Carries a robot's vertical arm along a horizontal beam.

- Datum: on the rear face, where the arm's centre line crosses the middle between the beam's rails; x along the beam, y up.
- Rear: four size 15 guide blocks at x = 10 and −55, y = ±40. Front: two more at x = 0, y = 0 and 158. Each has M4 threads on a 26 mm square.
- Rear: a motor plate's edge, M6 at x = −67 and 29, y = 95.3; a stop, M6 at x = −56, y = ±12.
- Front: two spacers at x = −55, y = −32 and 102.5, each with a 5 mm pin in its middle and M6 screws 9 mm above and below it; a belt clamp, M5 at x = 33, y = 68 and 112.
- Top and bottom edges, at y = 190 and −65: an M6 buffer stud at x = 26.7 and a switch with two M3 screws round x = −30.5.
- Load: about 65 N·m in the plate's plane when braking with the arm down.
- 400 a year.

Guide blocks sit on both faces and partly overlap, so no screw head may stand proud. The plate is 12.7 mm thick: each M4 block screw clamps 7 mm, and its head lies in a counterbore 5.7 mm deep. Counterbores are cut from both sides, each opposite its own block.

The same thickness takes M6 buffer studs in the edges, with 3.3 mm of metal either side of the thread. The lower stud's hole is 12 mm deep with its tap drill. From an edge at y = −65 it would end at y = −53 and break into the counterbore and the clearance hole of the block screw at x = 23, y = −53. That would take about a fifth of the seat under the screw's head. So a tab takes the lower edge 6 mm further down, to y = −71, from x = 13 to 40, and the hole starts there; 2 mm of metal stays between hole and counterbore. The buffer sits 6 mm lower than the brief has it, and can, for in its stroke the arm's stop stays 79 mm below it.

Aluminium 6061-T6 keeps the moving mass to about 1 kg: 118 × 255 × 12.7 mm at 2.7 g/cm³. The outline is laser cut, the counterbores are milled, and the edge holes are tapped in a jig.

Spacers, clamp and stop screw into through threads. The spacers' pins enter 5.02 mm holes, so the drive returns to its place after service. The plate reaches from x = −78 to 40, just past the outermost screws.

CAD program (build123d, mm):

```python
"""Slide plate."""

import math
from typing import NamedTuple
from build123d import *

X, Y, Z = Vector(1, 0, 0), Vector(0, 1, 0), Vector(0, 0, 1)
SIDES = (-1, 1)
CUT = Mode.SUBTRACT
PLATE = 12.7
SLAB = 19.05
PITCH = {3: 0.5, 4: 0.7, 5: 0.8, 6: 1, 8: 1.25, 10: 1.5}
CORE = {3: 2.5, 4: 3.3, 5: 4.2, 6: 5, 8: 6.8, 10: 8.5}
CLEAR = {3: 3.4, 4: 4.5, 5: 5.5, 6: 6.6, 8: 9, 10: 11}
COUNTERBORE = {3: 6.5, 4: 7.8, 5: 9.5, 6: 11, 8: 14, 10: 18}
HEAD = {"ISO4762": {3: 5.5, 4: 7, 5: 8.5, 6: 10, 8: 13, 10: 16}, "ISO7380": {3: 5.7, 4: 7.6, 5: 9.5, 6: 10.5}, "ISO10642": {4: 9, 5: 11.2}}


class Screws(NamedTuple):
    """A set of like screws. A seat lies under the head, with z out of the work; grip is from there to where the thread begins."""
    standard: str
    d: int
    length: int
    grip: float
    seats: list

    def on(self, *places):
        return self._replace(seats=[place * seat for place in places for seat in self.seats])


def screws(standard, d, length, grip, way, points):
    return Screws(standard, d, length, grip, [Plane(Vector(p), z_dir=way).location for p in points])


def cap(*sizes):
    return screws("ISO4762", *sizes)


def frame(origin, z, x):
    return Plane(origin, x_dir=x, z_dir=z).location


def grid(a, b, z=0):
    """The corners of a rectangle a by b."""
    return [(i * a / 2, j * b / 2, z) for i in SIDES for j in SIDES]


def row(count, pitch):
    return [(k - (count - 1) / 2) * pitch for k in range(count)]


class Guide(NamedTuple):
    rail_w: float
    rail_h: float
    height: float
    block_w: float
    block_l: float
    holes: tuple
    d: int
    rail_grip: float
    rail_screw: int


HG20 = Guide(20, 17.5, 30, 44, 77.5, (36, 32), 5, 9, 16)
EG15 = Guide(15, 12.5, 24, 34, 57, (26, 26), 4, 7.2, 14)


def block_screws(guide, length, grip):
    return cap(guide.d, length, grip, Z, grid(*guide.holes, guide.height + grip))


BEAM_Z = 521
BEAM_H = 88.9
BEAM_Y = (-1732, 402)
BEAM_L, BEAM_MID, BEAM_TOP = BEAM_Y[1] - BEAM_Y[0], sum(BEAM_Y) / 2, BEAM_Z + BEAM_H
BEAM_ENDS = [Pos(0, BEAM_MID, BEAM_TOP) * Rot(0, 0, turn) * Pos(0, -BEAM_L / 2, 0) for turn in (0, 180)]  # on top; y points in
PAD_W = 25.4
PAD_T = 9.1
PAD_TOP = BEAM_TOP + PAD_T
STOP_L = 38.6
STOPS_AT = [end * Pos(0, PAD_W, 0) for end in BEAM_ENDS]  # against the end pads, which take a blow's shear
BUFFER_STUD = 8
BUFFER_Z = 47
SWITCH = 17
SWITCH_HOLES = 10.5
SWITCH_X = 40
CROSS_FLAG_H = PLATE
CARRIAGE_Y, CARRIAGE_Z = -5, PAD_TOP + HG20.height
CARRIAGE_TOP = CARRIAGE_Z + SLAB
DRAFT, SHELL_T = 3, 3
LEAN = math.tan(math.radians(DRAFT))
HOOD_HALF = 150
HOOD_Z = 651
HOOD_SEAT = SHELL_T + LEAN * (CARRIAGE_TOP - HOOD_Z) + 0.1
CARRIAGE_HALF = HOOD_HALF - HOOD_SEAT
CROSS_H = 107.95
CROSS_FACE = 78.7
CROSS_SKIM = 2  # milled and ground off for the rails after welding; the land between them is the upper rail's shoulder
CROSS_LAND = CROSS_FACE - CROSS_SKIM
CROSS_Z, CROSS_TOP = CARRIAGE_TOP + CROSS_H / 2, CARRIAGE_TOP + CROSS_H
DOWEL_PLAY = 0.02
CROSS_GAUGE = 80
BUMPER_L = 22.225
BUMPER_AXIS = 10.5
BUMPERS_AT = [frame((x, CROSS_LAND, CROSS_Z), -Y, way) for x, way in ((-188, -X), (-1084, X))]
ARM_X = -930
SLIDE_BACK = CROSS_FACE - EG15.height
SLIDE_FRONT = SLIDE_BACK - PLATE
SLIDE_X, SLIDE_Z = (-1008, -890), (657, 912)
SLIDE_AT = frame((ARM_X, SLIDE_BACK, CROSS_Z), -Y, X)
CROSS_BLOCKS_AT = [frame((x, CROSS_FACE, CROSS_Z + z), -Y, X) for z in row(2, CROSS_GAUGE) for x in (-920, -985)]
CROSS_BLOCK_SCREWS = block_screws(EG15, 12, 7).on(*CROSS_BLOCKS_AT)
STRIKER_X = -986
STRIKER_AT = frame((STRIKER_X, SLIDE_BACK, CROSS_Z), Y, X)
STRIKER_SCREWS = cap(6, 25, 12.5, Z, [(0, s * 12, 12.5) for s in SIDES]).on(STRIKER_AT)
DECK_Z, DECK_X, DECK_HALF = 811, -942, 65  # the crosswise motor's plate: its underside, its middle and half its width
DECK_EAR = (11, 21)  # carries the outer limit switch
DECK_SCREWS = cap(6, 20, 6, -Y, [(x, SLIDE_BACK - 6, DECK_Z + PLATE / 2) for x in (-997, -901)])
SPACER_T = 15.875
SPACERS_AT = [frame((-985, SLIDE_FRONT, z), -Y, Z) for z in (690, 824.5)]
SPACER_SCREWS = cap(6, 30, SPACER_T + 5, Z, [(s * 9, 0, SPACER_T + 5) for s in SIDES]).on(*SPACERS_AT)
SPACER_PIN, SPACER_PIN_L = 5, 28  # pressed into a spacer, it locates the lift drive on the slide
SPACER_PINS_AT = [spacer * Pos(0, 0, (SPACER_T - SPACER_PIN_L) / 2) for spacer in SPACERS_AT]
FIRST_BACK = SLIDE_FRONT - EG15.height
FIRST_BLOCKS_AT = [frame((ARM_X, FIRST_BACK, z), Y, Z) for z in (CROSS_Z, 880)]
FIRST_BLOCK_SCREWS = block_screws(EG15, 12, 7).on(*FIRST_BLOCKS_AT)
END_X = (-977, -897)
FINGER_XY = (END_X[1] - 6.35, SLIDE_FRONT + PLATE / 2)
SLIDE_CLAMP_Z = 812
CLAMP_T = 12.7
SLIDE_CLAMP_SCREWS = cap(5, 25, CLAMP_T, -Y, [(SLIDE_X[1] - 7, SLIDE_FRONT - CLAMP_T, SLIDE_CLAMP_Z + z) for z in row(2, 44)])
SWITCH_NOSE, SWITCH_SEES = 24, 3  # from the screws to the sensing face, and from there to a flag
CROSS_SWITCH_YZ = (63.5, CROSS_TOP + CROSS_FLAG_H + SWITCH_SEES + SWITCH_NOSE)
LIFT_SWITCH_X, LIFT_SWITCH_Y = ARM_X - 30.5, SLIDE_FRONT + PLATE / 2
SWITCHES_AT = [*[frame((-SWITCH_X, CARRIAGE_Y + s * CARRIAGE_HALF, CARRIAGE_Z + 7), s * Y, s * X) for s in SIDES],  # the traverse's far and home limit
               frame((DECK_X + DECK_HALF, *CROSS_SWITCH_YZ), X, -Y),  # the crosswise inner limit
               frame((LIFT_SWITCH_X, LIFT_SWITCH_Y, SLIDE_Z[1]), Z, -X),  # the lift's lower limit
               frame((DECK_X - DECK_HALF - DECK_EAR[0], *CROSS_SWITCH_YZ), -X, Y)]  # the crosswise outer limit
ZONE_SWITCHES_AT = [frame((SWITCH_X, CARRIAGE_Y - CARRIAGE_HALF, CARRIAGE_Z + 7), -Y, -X),  # the arm is over the mould
                    frame((LIFT_SWITCH_X, LIFT_SWITCH_Y, SLIDE_Z[0]), -Z, X)]  # the arm is up
SWITCH_SCREWS = cap(3, 25, SWITCH, Z, [(x, 0, SWITCH) for x in row(2, SWITCH_HOLES)])
RISER_L = 45
BUFFER_TAB = (27, 6)  # width and depth; it keeps the lower buffer's hole clear of a block screw's counterbore
RISER_AT = Pos(*FINGER_XY, SLIDE_Z[1])
BUFFERS_AT = [*[stop * frame((0, STOP_L, BUFFER_Z), Y, X) for stop in STOPS_AT], *[bumper * frame((BUMPER_L / 2, 0, BUMPER_AXIS), X, Y) for bumper in BUMPERS_AT],
              frame((*FINGER_XY, SLIDE_Z[0] - BUFFER_TAB[1]), -Z, X), RISER_AT * Pos(0, 0, RISER_L)]
BUFFER_STUDS = Screws("", 6, BUFFER_STUD, 0, BUFFERS_AT)


def both(size):
    return (-size / 2, size / 2)


def rounds(d, zs, places=((0, 0),), mode=Mode.ADD):
    with Locations(*places), Locations((0, 0, sum(zs) / 2)):
        Cylinder(d / 2, abs(zs[1] - zs[0]), mode=mode)


def seen(fasteners, at):
    return [at.inverse() * seat for seat in fasteners.seats]


def clearance_holes(fasteners, at=Location(), counterbore=0):
    """Holes for a set of screws in the piece that stands at `at`."""
    d, seats = fasteners.d, seen(fasteners, at)
    rounds(CLEAR[d], (-fasteners.grip, 1), seats, CUT)
    if counterbore:
        rounds(COUNTERBORE[d], (0, counterbore), seats, CUT)
    if fasteners.standard == "ISO10642":
        r = HEAD["ISO10642"][d] / 2
        with Locations(*seats):
            Cone(1, r, r - 1, align=(Align.CENTER, Align.CENTER, Align.MAX), mode=CUT)


def tapped_holes(fasteners, at=Location(), through=0):
    """Threads for a set of screws: through a wall of that thickness, or blind, with the tap drill's hole below."""
    d, seats, start = fasteners.d, seen(fasteners, at), -fasteners.grip
    end = start - through if through else -fasteners.length - 2 * PITCH[d]
    rounds(d, (start + 0.3, end), seats, CUT)
    if not through:
        rounds(CORE[d], (end, end - 2 * PITCH[d]), seats, CUT)


with BuildPart() as plate:
    with BuildSketch():
        with Locations((sum(SLIDE_X) / 2 - ARM_X, sum(SLIDE_Z) / 2 - CROSS_Z)):
            RectangleRounded(SLIDE_X[1] - SLIDE_X[0], SLIDE_Z[1] - SLIDE_Z[0], 3)
        with Locations((SLIDE_X[1] - ARM_X, SLIDE_Z[0] - BUFFER_TAB[1] - CROSS_Z)):  # the tab runs up into the plate
            RectangleRounded(BUFFER_TAB[0], 4 * BUFFER_TAB[1], 3, align=(Align.MAX, Align.MIN))
    extrude(amount=PLATE)
    for fasteners in (CROSS_BLOCK_SCREWS, FIRST_BLOCK_SCREWS, DECK_SCREWS):
        clearance_holes(fasteners, SLIDE_AT, counterbore=PLATE)
    for fasteners in (STRIKER_SCREWS, SPACER_SCREWS, SLIDE_CLAMP_SCREWS):
        tapped_holes(fasteners, SLIDE_AT, through=PLATE)
    for fasteners in (BUFFER_STUDS._replace(seats=[BUFFERS_AT[4], RISER_AT]), SWITCH_SCREWS.on(SWITCHES_AT[3], ZONE_SWITCHES_AT[1])):
        tapped_holes(fasteners, SLIDE_AT)
    rounds(SPACER_PIN + DOWEL_PLAY, both(2 * SPACER_PIN_L), [SLIDE_AT.inverse() * pin for pin in SPACER_PINS_AT], CUT)

result = plate.part
```
